We need 200,000 small shafts a year, each to carry a quadcopter's rotor at 6,000 rpm outdoors, on damp grass at times.

Take the underside of the lower bearing as zero. Two ball bearings, 1.5 x 4 x 2, sit at 0 to 2 and 8.8 to 10.8 mm. The lower one's inner ring is 2.3 mm across, and its shield is set back 0.15 mm out to 3.4 mm. A plastic gear goes on from above. Its blind bore is 1.30 mm, begins at 10.95 and ends at 14.9, and the gear is pressed on until the bore's floor meets the shaft.

The rotor pulls up with 0.75 N, and the shaft must pass this to the lower bearing's inner ring. Drive torque goes from gear to propeller directly and doesn't load the shaft. Blade strikes do, sideways. It is put in from below, after both bearings.

The lift needs a shoulder under the lower bearing. Turning one from bar would waste most of the metal, so at 200,000 a year I head it from wire. The head is 2.6 mm across and 0.6 thick: wider than the inner ring, and clear of the shield because that is set back.

Stainless steel 420 resists damp and can be hardened. At 50 HRC a blade strike is less likely to leave the shaft bent. The 1.5 mm shank is ground after hardening, for a push fit in both bearings.

Above the bearings a knurl of 1.36 mm grips the gear's 1.30 mm bore. It is smaller than the shank, so it passes up through the bearings without scratching them. The shaft ends at 14.9 mm, and its end sets the gear's height: the gear stops 0.15 mm above the upper bearing, which is the end play. A chamfer at the tip starts it in the bore.

CAD program (build123d, mm):

```python
"""Rotor shaft. Here z = 0 lies 1.4 mm below the underside of the lower bearing."""

from functools import cache
from build123d import *

DECK_Z = 12.2
TOWER_FOOT = 1.4
SHAFT_D = 1.5
KNURL_D = 1.36
SHAFT_TOP = 16.3
SHAFT_HEAD = (2.6, 0.6)


def lathed(profile, at=(0, 0), mode=Mode.ADD):
    """A profile of (radius, z), revolved about an upright axis."""
    revolve(Pos(*at) * Face(Wire.make_polygon([(r, 0, z) for r, z in profile])), Axis((*at, 0), (0, 0, 1)), mode=mode)


def shaft_profile():
    r, head_r, head_z = SHAFT_D / 2, SHAFT_HEAD[0] / 2, TOWER_FOOT - SHAFT_HEAD[1]
    return [(0, head_z), (head_r - 0.2, head_z), (head_r, head_z + 0.2), (head_r, TOWER_FOOT), (r, TOWER_FOOT), (r, DECK_Z),
            (KNURL_D / 2, DECK_Z + 0.2), (KNURL_D / 2, SHAFT_TOP - 0.3), (KNURL_D / 2 - 0.15, SHAFT_TOP), (0, SHAFT_TOP)]


@cache
def make_rotor_shaft():
    """Its head takes the lift under the lower bearing; its top is knurled for the gear."""
    with BuildPart() as shaft:
        lathed(shaft_profile())
    return shaft.part


result = make_rotor_shaft()
```
